Where a robot's cable sleeve has looped past the elbow, a bracket on the elbow housing catches it. The housing offers an upright face with two M8 threads side by side, 36 mm apart. Measured from the point midway between them, the sleeve's clamp needs a flat seat 30 mm higher, square to the face and centred 133 mm out from it. The clamp has two M5 screws 78 mm apart, their line turned 30° clockwise from the outward direction, seen from above, so that the sleeve leaves along its natural curve. Allow 200 N for a snagged sleeve, up or down, square to the seat. One per robot, 2,000 a year, in a shop with oil mist.

One bend joins an upright face to a seat square to it, so the bracket is an angle of 5 mm S355, laser cut, bent, and drilled in a jig.

The strip is 64 mm wide. That holds the M8 pair, and also the turned M5 pair, whose holes lie 19.5 mm to each side of the middle. A snag bends the seat at its root with 200 N × 133 mm = 26.6 N m. On 64 × 5 mm that makes 100 MPa, well below yield.

The seat runs 187 mm out, 20 mm past the outer clamp screw. The foot is 44 mm high, which leaves 14 mm below the M8 holes and keeps their heads clear of the bend's 7.5 mm inside radius. The clamp's threads are cut straight into the plate, so no nuts are needed underneath. Tumbling and powder coat finish it.

The model, in build123d:

```python
"""Loop bracket, drawn where it stands on the elbow housing: the origin lies on the elbow's axis, outward is -X, and up leans 38° from Z toward -Y.
The point midway between the M8 threads, on the housing's face, is at (-135, 211.5, 127.2)."""

import math
from typing import NamedTuple
from build123d import *

UP = Plane.XY
ACROSS = Plane.YZ
CENTRE = [(0, 0)]
METRIC = {3: (0.5, 5.5, 2.5, 3.4, 6.5), 4: (0.7, 7, 3, 4.5, 8), 5: (0.8, 8.5, 4, 5.5, 10), 6: (1, 10, 5, 6.6, 11), 8: (1.25, 13, 6, 9, 15),
          10: (1.5, 16, 8, 11, 18), 12: (1.75, 18, 10, 13.5, 20), 16: (2, 24, 14, 17.5, 26), 20: (2.5, 30, 17, 24, 48)}


class Cut(NamedTuple):
    """A machined feature from station top to station bottom.
    plane: all beyond bottom; face, slot: a cutter's track; mill: a round pocket or land; spot: a land cut in one plunge; back: the far side of a flange, outside d;
    fit: an H7 seat with its lead-in; pinslot: a dowel's slot, finished on both flanks; bore: a deep bore; lead: the lead-in at its other end; groove: for an O-ring, d its middle; drill, ream, tap: holes."""
    kind: str
    frame: Plane
    points: list
    d: float
    top: float
    bottom: float
    cored: float = 0
    pitch: float = 0


class Bolts(NamedTuple):
    """A set of socket screws: heads on station seat, threads from station face, counterbores from station top; washer: diameter and thickness of a captive one."""
    frame: Plane
    points: list
    d: int
    length: float
    seat: float
    face: float
    top: float = None
    washer: tuple = None

    @property
    def way(self):
        return 1 if self.seat > self.face else -1

    @property
    def own(self):
        """The same set, for a piece that is drawn about the set's axis."""
        return self._replace(frame=UP)

    def clear(self):
        hole = Cut("drill", self.frame, self.points, METRIC[self.d][3], self.seat, self.face - self.way)
        return [hole] if self.top is None else [Cut("mill", self.frame, self.points, self.washer[0] + 2 if self.washer else METRIC[self.d][4], self.top, self.seat), hole]

    def tapped(self, through=None):
        """The threads, two pitches past the screws' tips or past a wall of that thickness."""
        pitch, end = METRIC[self.d][0], self.face - self.way * through if through else self.seat - self.way * self.length
        return [Cut("tap", self.frame, self.points, self.d, self.face, end - self.way * math.ceil(2 * pitch), pitch=pitch)]

    def places(self, link):
        return [link * self.frame.location * station(self.seat, self.way, p) for p in self.points]


class Round(NamedTuple):
    """A turned form: from station start, each (diameter, end station) outside and inside; an inside diameter of 0 is solid."""
    start: float
    outside: list
    inside: list = ()
    edge: float = 0.5


class Strap(NamedTuple):
    """Bent strip: its middle line, thickness and width; the inside radius is one thickness and a half."""
    path: list
    t: float
    wide: float


def polar(radius, angle, about=(0, 0)):
    return about[0] + radius * math.cos(math.radians(angle)), about[1] + radius * math.sin(math.radians(angle))


def station(z, way=1, at=(0, 0), turn=0):
    """A place on an axis, looking along it or against it."""
    return Pos(*at, z) * Rot(0, 0, turn) * Rot(0 if way > 0 else 180, 0, 0)


def through(frame, at):
    """The parallel axis through a point of the frame."""
    return Plane(frame.from_local_coords(at), frame.x_dir, frame.z_dir)


LEAD_IN = 0.8
FACE_GROOVE = (2.7, 1.55)  # wide and deep: squeezes a 2 mm cord by 22%
BRACKET_T = 5
SLEEVE_D = 45
SADDLE_T = 2
SADDLE_PITCH = SLEEVE_D + 33


def saddle_bolts(seat, rows=(0,)):
    return Bolts(seat, [(s * SADDLE_PITCH / 2, y) for y in rows for s in (-1, 1)], 5, 8, SADDLE_T, 0)


LOOP_R, LOOP_ANGLE, LOOP_FACE = 245, 38, -135  # the harness bracket stands in the sector that the lower arm never reaches
LOOP_BOLTS = Bolts(ACROSS, [polar(30, LOOP_ANGLE - 90, polar(LOOP_R + s, LOOP_ANGLE)) for s in (-18, 18)], 8, 20, LOOP_FACE - BRACKET_T, LOOP_FACE)
LOOP = Plane((0, *polar(LOOP_R, LOOP_ANGLE)), (1, 0, 0), (0, *polar(-1, LOOP_ANGLE)))
LOOP_BRACKET = Strap([(LOOP_FACE - BRACKET_T / 2, -44), (LOOP_FACE - BRACKET_T / 2, -BRACKET_T / 2), (-322, -BRACKET_T / 2)], BRACKET_T, 64)
LOOP_SEAT = Plane(Plane((-268, *polar(LOOP_R, LOOP_ANGLE)), (1, 0, 0), LOOP.y_dir).location * Rot(0, 0, -30))
LOOP_CUTS = [*LOOP_BOLTS.clear(), *saddle_bolts(LOOP_SEAT).tapped()]


def figure(points):
    """A closed outline through (u, v) or (u, v, corner radius)."""
    with BuildSketch() as outline:
        with BuildLine():
            Polyline(*[p[:2] for p in points], close=True)
        make_face()
        for r, z, radius in (p for p in points if len(p) == 3):
            fillet(outline.vertices().sort_by_distance((r, z))[0], radius)
    return outline.sketch


def spin(points, frame=UP, mode=Mode.ADD):
    """Revolves an outline of (radius, station) about the frame's axis."""
    revolve(Plane(frame.origin, frame.x_dir, -frame.y_dir) * figure(points), Axis(frame.origin, frame.z_dir), mode=mode)


def prism(sketch, frame, start, end, draft=0, mode=Mode.ADD):
    """Extrudes a sketch between two stations, narrowing by the draft."""
    extrude(frame.offset(start) * sketch, abs(end - start), dir=frame.z_dir * (end - start), taper=draft, mode=mode)


def oblong(wide, long, radius=0, at=CENTRE):
    with BuildSketch() as outline:
        with Locations(*at):
            RectangleRounded(wide, long, radius) if radius else Rectangle(wide, long)
    return outline.sketch


def track(points, d):
    """What a cutter sweeps from point to point."""
    with BuildSketch() as outline:
        for a, b in zip(points, points[1:]):
            with Locations(((a[0] + b[0]) / 2, (a[1] + b[1]) / 2)):
                SlotCenterToCenter(math.dist(a, b), d, rotation=math.degrees(math.atan2(b[1] - a[1], b[0] - a[0])))
    return outline.sketch


def cutter(cut):
    """The room that one hole, pocket or seat takes, about its own axis."""
    r, way = cut.d / 2, 1 if cut.top > cut.bottom else -1
    mouth = cut.top + way * 0.5
    side = [(r, mouth), (r, cut.bottom)]
    if cut.kind in ("fit", "lead"):
        side = [(r + LEAD_IN + 0.5, mouth), (r, cut.top - way * LEAD_IN), (r, cut.bottom)]
    if cut.kind == "tap":
        side += [(r - cut.pitch / 2, cut.bottom), (r - cut.pitch / 2, cut.bottom - way * 2 * cut.pitch)]
    if cut.kind == "ream":
        side += [(r - 0.04, cut.bottom - way)]
    with BuildPart() as room:
        spin([(0, mouth), *side, (0, side[-1][1])])
    return room.part


def machine(cuts):
    for cut in cuts:
        beyond = cut.top + math.copysign(0.5, cut.top - cut.bottom)
        if cut.kind == "plane":
            prism(oblong(cut.d, cut.d, at=cut.points), cut.frame, cut.bottom, beyond, mode=Mode.SUBTRACT)
        elif cut.kind == "back":
            turn(Round(cut.top, [(cut.d + 50, cut.bottom)], [(cut.d, cut.bottom)], 0), cut.frame, Mode.SUBTRACT)
        elif cut.kind == "groove":
            turn(Round(beyond, [(cut.d + FACE_GROOVE[0], cut.bottom)], [(cut.d - FACE_GROOVE[0], cut.bottom)], 0), through(cut.frame, *cut.points), Mode.SUBTRACT)
        elif cut.kind in ("face", "slot", "pinslot"):
            prism(track(cut.points, cut.d), cut.frame, cut.bottom, beyond, mode=Mode.SUBTRACT)
        else:
            room = cutter(cut)
            with Locations(*[cut.frame.location * Pos(*p) for p in cut.points]):
                add(room, mode=Mode.SUBTRACT)


def profile(form):
    """The (radius, station) outline of a turned form, anticlockwise, with its outside corners chamfered."""
    sides = []
    for steps in (form.outside, form.inside or [(0, form.outside[-1][1])]):
        starts = [form.start, *(end for _, end in steps)]
        sides.append([(d / 2, z) for (d, end), start in zip(steps, starts) for z in (start, end)])
    sharp, points = sides[0] + sides[1][::-1], []
    for k, b in enumerate(sharp):
        a, c = sharp[k - 1], sharp[(k + 1) % len(sharp)]
        size = min(form.edge, math.dist(a, b) / 2.5, math.dist(b, c) / 2.5)
        if b[0] > 0 and size >= 0.3 and (b[0] - a[0]) * (c[1] - b[1]) > (b[1] - a[1]) * (c[0] - b[0]):
            points += [tuple(v + (w - v) * size / math.dist(b, end) for v, w in zip(b, end)) for end in (a, c)]
        else:
            points.append(b)
    return points


def turn(form, frame=UP, mode=Mode.ADD):
    spin(profile(form), frame, mode)


def fold(strap, frame):
    """Extrudes a bent strip to both sides of the frame."""
    path, sides = [Vector(*p) for p in strap.path], ([], [])
    ways = [(b - a).normalized() for a, b in zip(path, path[1:])]
    for p, before, after in zip(path, ways[:1] + ways, ways + ways[-1:]):
        left, bend = (before + after).rotate(Axis.Z, 90) / (1 + before.dot(after)), before.cross(after).Z
        for side, s in zip(sides, (1, -1)):
            q = p + left * (s * strap.t / 2)
            side.append((q.X, q.Y, strap.t * (1.5 if s * bend > 0 else 2.5)) if abs(bend) > 0.01 else (q.X, q.Y))
    prism(figure(sides[0] + sides[1][::-1]), frame, -strap.wide / 2, strap.wide / 2)


strap = LOOP_BRACKET
frame = LOOP
cuts = LOOP_CUTS

with BuildPart() as piece:
    fold(strap, frame)
    machine(cuts)

result = piece.part
```
